The upper arm of a grapple jaw presses boulders with the edge of a 20 mm plate. That edge needs a facing that bites into the stone and takes the wear.
- Datum: the knee of the edge. Above it the edge is straight for 370 mm. Below it the edge curves round the stone at 241 mm radius, and is usable for 140 mm.
- The facing is centred on the plate's thickness.
- The other jaw comes close when both are shut: stay within 30 mm of the edge at its upper end, and within 55 mm from 250 mm above the knee downward.
- Load: up to 72 kN square to the edge, on a spot 220 mm above the knee, if a stone is caught high up on one arm.
- Constant scraping by rock, wet sand and grit.
- It should stop a boulder from sliding along the arm.
- 600 a year.

Rock scrapes this edge all day, so the strip is 450 HB wear steel, profile-cut from 40 mm plate and welded on with preheat. It is twice as thick as the arm's plate, which leaves a 10 mm ledge on each side for the weld.

It follows the edge from 350 mm above the knee to 135 mm below it, 18 mm deep. Cutting it from plate gives the straight part, the curve and the blocks in one operation, without bending hard steel.

Three blocks rise another 18 mm at 155 mm steps. Stone seats in the gaps between them and can't slide freely along the arm. The crests are 58 mm long on the straight part and 49 mm on the curve. Where the 72 kN acts, the radii leave 51 mm flat, so a stone that lies flat on it presses on 51 x 40 mm, or 35 MPa. A corner of stone that bears on only 10 x 10 mm makes 720 MPa, still below the steel's yield strength of about 1100 MPa. Their flanks are steep, with 4 mm radii at the crests. At 36 mm from the edge they stay clear of the other jaw.

The part in build123d (millimetres):

```python
"""Arm strip.

The origin is the jaw's pivot, with the tips of the teeth straight below it. The knee of the edge is at GRIP_KNEE;
above it the edge leans GRIP_LEAN degrees from upright. The strip lies between z = 0 and STRIP_T, so the middle of the arm's plate is at z = STRIP_T / 2.
"""

import math
from build123d import *

ARM_LENGTH = 850
GRIP_KNEE = (165, -410)
GRIP_LEAN = 31
STRIP_T = 40
STRIP_DEPTH = 18
ARM_STRIP = (-350, 135)
GRIP_FIRST, GRIP_PITCH, GRIP_L = -220, 155, 58  # the blocks that bite into the stone
GRIP_DEPTH, GRIP_SLOPE = 36, 5
TOOTH_ANGLE = 40
TOOTH_L = 180
TOOTH_H = 62
ADAPTER_L = 30


def polar(radius, angle, centre=(0, 0)):
    return (centre[0] + radius * math.cos(math.radians(angle)), centre[1] + radius * math.sin(math.radians(angle)))


def outline(*corners):
    """A face through corners (x, y), or (x, y, radius) where the corner is rounded."""
    points, ends, edges = [Vector(c[0], c[1]) for c in corners], [], []
    for k, corner in enumerate(corners):
        here = points[k]
        if len(corner) == 2:
            ends.append((here, None, here))
            continue
        back, ahead = (points[k - 1] - here).normalized(), (points[(k + 1) % len(points)] - here).normalized()
        half = math.radians(back.get_angle(ahead)) / 2
        leg, rise = corner[2] / math.tan(half), corner[2] / math.sin(half) - corner[2]
        ends.append((here + back * leg, here + (back + ahead).normalized() * rise, here + ahead * leg))
    for k, (start, middle, end) in enumerate(ends):
        if (start - ends[k - 1][2]).length > 1e-4:
            edges.append(Edge.make_line(ends[k - 1][2], start))
        if middle is not None:
            edges.append(Edge.make_three_point_arc(start, middle, end))
    return Face(Wire(edges))


TIP = (0, -ARM_LENGTH)
MOUTH = polar(TOOTH_L, TOOTH_ANGLE, TIP)
HEEL = polar(ADAPTER_L, TOOTH_ANGLE, MOUTH)
HEEL_INNER, HEEL_OUTER = (polar(TOOTH_H / 2, TOOTH_ANGLE + turn, HEEL) for turn in (90, -90))
GRIP_CHORD = Vector(HEEL_INNER) - Vector(GRIP_KNEE)
GRIP_R = GRIP_CHORD.length ** 2 / 2 / GRIP_CHORD.dot(Vector(polar(-1, GRIP_LEAN)))
GRIP_CENTRE = polar(-GRIP_R, GRIP_LEAN, GRIP_KNEE)


def grip(along, depth=0):
    """A point of the gripping edge, which is straight above its knee (along = 0) and an arc below; depth is toward the stone."""
    if along < 0:
        return polar(along, GRIP_LEAN - 90, polar(-depth, GRIP_LEAN, GRIP_KNEE))
    return polar(GRIP_R - depth, GRIP_LEAN - math.degrees(along / GRIP_R), GRIP_CENTRE)


def grip_edge(start, end, depth=0):
    """The corners of the gripping edge between two places along it."""
    half = (end - max(start, 0)) / GRIP_R / 2
    bend = polar((GRIP_R - depth) / math.cos(half), GRIP_LEAN - math.degrees(end / GRIP_R - half), GRIP_CENTRE)
    return [grip(start, depth), (*bend, GRIP_R - depth), grip(end, depth)]


span = ARM_STRIP
thickness = STRIP_T
blocks = (0, 1, 2)

with BuildPart() as strip:
    with BuildSketch():
        add(outline(*grip_edge(*span), *grip_edge(*span, STRIP_DEPTH)[::-1]))
        foot, crest = GRIP_L / 2 + GRIP_SLOPE, GRIP_L / 2
        for middle in (GRIP_FIRST + k * GRIP_PITCH for k in blocks):
            add(outline(grip(middle - foot, STRIP_DEPTH / 2), (*grip(middle - crest, GRIP_DEPTH), 4),
                        (*grip(middle + crest, GRIP_DEPTH), 4), grip(middle + foot, STRIP_DEPTH / 2)))
    extrude(amount=thickness)

result = strip.part
```
